When a fork lands on something on its way down, its lifting chains go slack and can climb out of their sheaves. Design a guard that prevents this. 20 a year.

Two sheaves turn on one pin, on either side of a steel block. The block is 120 long along the pin and 90 wide, and its flat top is 65 above the pin's axis. Two M8 screws pass down through it, 26 to each side of the pin; they may be made longer. The sheaves lie from 60 to 102 from the block's middle, and a hose pulley starts right beyond one of them. Their flanges stand 9 above the tread. The chains are 15 thick, run at a radius of 54 and leave straight down on both sides.

The guard rides up and down with the block, inside a greased mast. It carries no load but a loose chain.

A chain can't leave its sheave if the gap above it is smaller than the flange is high. The chain's outside runs at a radius of 61.5, so a hood whose inner faces are 65 from the axis leaves 3.5 against a flange of 9.

The hood is one strip of S235 sheet, 4 mm thick, laser-cut and bent twice into an upturned U. It lies flat on the block and is held by the two screws that are there already, through 9 mm holes. With an inside radius of 20 the bends begin just at the block's edges. At these corners the hood stands further off, but the chain is held closely on top and at both sides. The skirts end 10 below the axis, where the chain has already left the sheave.

At 202 long it covers both sheaves and stays 1 short of their outer faces, clear of the pulley.

The part in CadQuery (millimetres):

```python
"""Chain keeper. Hoods both free-lift sheaves, so that a slack chain stays between their flanges. Its origin is on their pin; y is up."""

import cadquery as cq

CLEAR = {4: 4.5, 5: 5.5, 6: 6.6, 8: 9, 10: 11, 12: 13.5, 14: 15.5, 16: 17.5}
SHEAVE_WIDE = 42
CHAIN_R = 54
CHAIN = 15
CROSSHEAD_HALF = 60
CROSSHEAD_WIDE = 90
CROSSHEAD_SCREWS = (-26, 26)
KEEPER_R, KEEPER_SHEET = CHAIN_R + CHAIN / 2 + 3.5, 4  # nearer to the chains than the sheaves' flanges are high


def hood(reach, radius):
    """A solid block from y = -10 up to the reach, with its two upper edges rounded."""
    return (
        cq.Workplane("XY", origin=(0, -10, 0))
        .box(2 * reach, reach + 10, 2 * (CROSSHEAD_HALF + SHEAVE_WIDE - 1), centered=(True, False, True))
        .edges("|Z and >Y")
        .fillet(radius)
    )


bend = KEEPER_R - CROSSHEAD_WIDE / 2
keeper = hood(KEEPER_R + KEEPER_SHEET, bend + KEEPER_SHEET).cut(hood(KEEPER_R, bend))

screws = (
    cq.Workplane("XZ", origin=(0, KEEPER_R, 0))
    .pushPoints([(x, 0) for x in CROSSHEAD_SCREWS])
    .circle(CLEAR[8] / 2)
    .extrude(-KEEPER_SHEET)
)

result = keeper.cut(screws)
```
